Under the rear of a flatbed laser cutter, a belt drive must be closed off so that nobody can reach into it from below the bed. The gap to close lies under a welded cross member, an 80 mm square tube with 8 mm corners, between two legs whose inner faces are 1800 mm apart.

Datum is the member's underside and its rear face. A cover's floor comes in from behind, 135 mm below the underside, and ends 8 mm ahead of the rear face. A fume duct passes beneath, its top 145 mm below. The motor's 7 mm cable has to pass through without chafing, 100 mm below the underside and 139 mm to one side of the centre. The guard sees only knocks and dust. 100 machines a year.

This is a plain barrier, so it stays a flat sheet: 3 mm S235, laser-cut, welded to the member and coated with the frame.

It is 1798 mm wide, which leaves 1 mm at each leg for the scatter of a welded frame. Its height is 140 mm. That reaches 5 mm below the cover's floor, so the only straight way in past the floor's edge is up through a 2 mm slot, too narrow for a finger. It still clears the duct by 5 mm.

The sheet stands 10 mm ahead of the member's rear face. There it meets flat metal just past the 8 mm corner, and it leaves 2 mm to the cover's floor, so the cover comes off without touching it.

The cable goes through a 30 mm hole, which takes a standard push-in grommet for 3 mm sheet and lets a connector through as well.

CAD program (FreeCAD, mm):

```python
"""Drive guard. With the rear cover's floor, it shuts the Y drive in from below

x runs forward from the machine's rear, y across from its middle and z up from the floor.
The cross member's rear face is at x = 230 and its underside at z = 550.
"""

import FreeCAD as App
import Part
from FreeCAD import Vector

FRONT = Vector(1, 0, 0)
STRAP = 3
FRAME_Y = 1000
LEG_D = 100
FRAME_IN = FRAME_Y - LEG_D
CROSS_Z = 550
GUARD_X = 240
GUARD_Z = 410
GUARD_HOLE = (-139, 450)
PANEL_HOLES = ((808, 110, 70), (-200, -135, 30))

guard = Part.makeBox(STRAP, 2 * (FRAME_IN - 1), CROSS_Z - GUARD_Z, Vector(GUARD_X, 1 - FRAME_IN, GUARD_Z))
hole = Part.makeCylinder(PANEL_HOLES[1][2] / 2, STRAP, Vector(GUARD_X, *GUARD_HOLE), FRONT)
guard = guard.cut(hole)

result = guard
Part.show(result)
```
